Stage cables end here in four sockets that users plug into from behind. Datum: middle of the lower rear edge; y runs to the rear, z up.
- It stands on a breadboard with M6 threads every 25 mm, among them x = ±12.5 and ±37.5 at y = -30.5 and -55.5.
- Sockets are D-sub, shell B: rear body 41.3 x 10.7 mm, M3 jack posts 47 mm apart. Their plugs are 54 mm wide and 16 mm thick.
- Two flat cable clamps sit at x = ±30, y = -67, each with M3 screws 26 mm apart in x.
- Two M4 earth screws are needed; they reach 4.2 mm below a 3 mm floor.
- A cover stands on M3 pillars at x = ±55, y = -20.
- A moving arm passes 52 mm above the breadboard.
- Pushing a plug home takes up to 100 N.
- 25 a year.

Plug size sets the layout. Rows 17 mm apart leave 1 mm between plug hoods, and columns 60 mm apart leave 6 mm. With the lower row at z = 21, the upright ends at z = 47.5, 4.5 mm under the moving arm's level, and is 125 mm wide.

It is an angle in 3 mm 5052-H32: windows of 42.5 x 12 mm are laser-cut in the flat, then it is bent and tapped. The weakest section runs through the lower row, where windows and post threads leave 28 mm. A 100 N push on the upper row gives 100 × 17/(28 × 3²/6) = 40 MPa, which the sheet takes easily.

The foot is 75 mm deep, with two M6 holes 75 mm apart. The earth threads lie 25 mm steps from them, so the screw ends drop into breadboard holes instead of jacking the plate up. The pillar screws are countersunk from below, for the same flat seat. Black anodising finishes the plate. The film insulates, so all threads and the seats of screw heads and earth lugs are masked from it: the earth leads and the sockets' jack posts need bare metal.

CAD program (CadQuery, mm):

```python
"""Connector plate."""

import cadquery as cq

CLEARANCE = {3: 3.4, 6: 6.6}
SUNK_HEAD = 2.24  # ISO 10642: head over shank
BOTH = (-1, 1)

GRID = 25
BAND_CLAMP_W = 8
BAND_CLAMP_SCREW = 13

SHEET_T = 3
SHEET_R = 3

DSUB_POSTS = 47
DSUB_CUT = (42.5, 12, 3)
PANEL_L, PANEL_H, PANEL_FOOT, PANEL_COLUMNS, PANEL_ROWS, PANEL_GRID_Y = 125, 47.5, 75, (-30, 30), (21, 38), -30.5
PANEL_SPOTS = [(x, z) for x in PANEL_COLUMNS for z in PANEL_ROWS]
PANEL_FIXING = [(k * 1.5 * GRID, PANEL_GRID_Y) for k in BOTH]
PANEL_LUGS = [(-GRID / 2, PANEL_GRID_Y), (GRID / 2, PANEL_GRID_Y - GRID)]  # their screws end in holes of the breadboard
SPACERS = [(k * 55, -20) for k in BOTH]
PANEL_BAND = [(x + k * BAND_CLAMP_SCREW, BAND_CLAMP_W - PANEL_FOOT) for x in PANEL_COLUMNS for k in BOTH]
PANEL_POSTS = [(x + k * DSUB_POSTS / 2, z) for x, z in PANEL_SPOTS for k in BOTH]

# Sheet bent once: flat foot and upright panel
plate = (
    cq.Workplane("YZ")
    .polyline([
        (0, 0),
        (-PANEL_FOOT, 0),
        (-PANEL_FOOT, SHEET_T),
        (-SHEET_T, SHEET_T),
        (-SHEET_T, PANEL_H),
        (0, PANEL_H),
    ])
    .close()
    .extrude(PANEL_L / 2, both=True)
    .edges(cq.selectors.NearestToPointSelector((0, 0, 0)))
    .fillet(SHEET_R + SHEET_T)
    .edges(cq.selectors.NearestToPointSelector((0, -SHEET_T, SHEET_T)))
    .fillet(SHEET_R)
)

# Connector cutouts and their threaded post holes
dsub = cq.Sketch().rect(DSUB_CUT[0], DSUB_CUT[1]).vertices().fillet(DSUB_CUT[2])
plate = (
    plate.copyWorkplane(cq.Workplane("XZ"))
    .pushPoints(PANEL_SPOTS)
    .placeSketch(dsub)
    .cutBlind(SHEET_T)
    .copyWorkplane(cq.Workplane("XZ"))
    .pushPoints(PANEL_POSTS)
    .circle(3 / 2)
    .cutBlind(SHEET_T)
)

# Holes in the foot, from above
foot = cq.Workplane("XY", origin=(0, 0, SHEET_T))
plate = (
    plate.copyWorkplane(foot)
    .pushPoints(PANEL_FIXING)
    .hole(CLEARANCE[6])
    .copyWorkplane(foot)
    .pushPoints(PANEL_BAND)
    .hole(3)
    .copyWorkplane(foot)
    .pushPoints(PANEL_LUGS)
    .hole(4)
)

# Spacer screws, countersunk from below
plate = (
    plate.copyWorkplane(cq.Workplane("YX"))
    .pushPoints([(y, x) for x, y in SPACERS])
    .cskHole(CLEARANCE[3], SUNK_HEAD * 3, 90)
)

result = plate
```
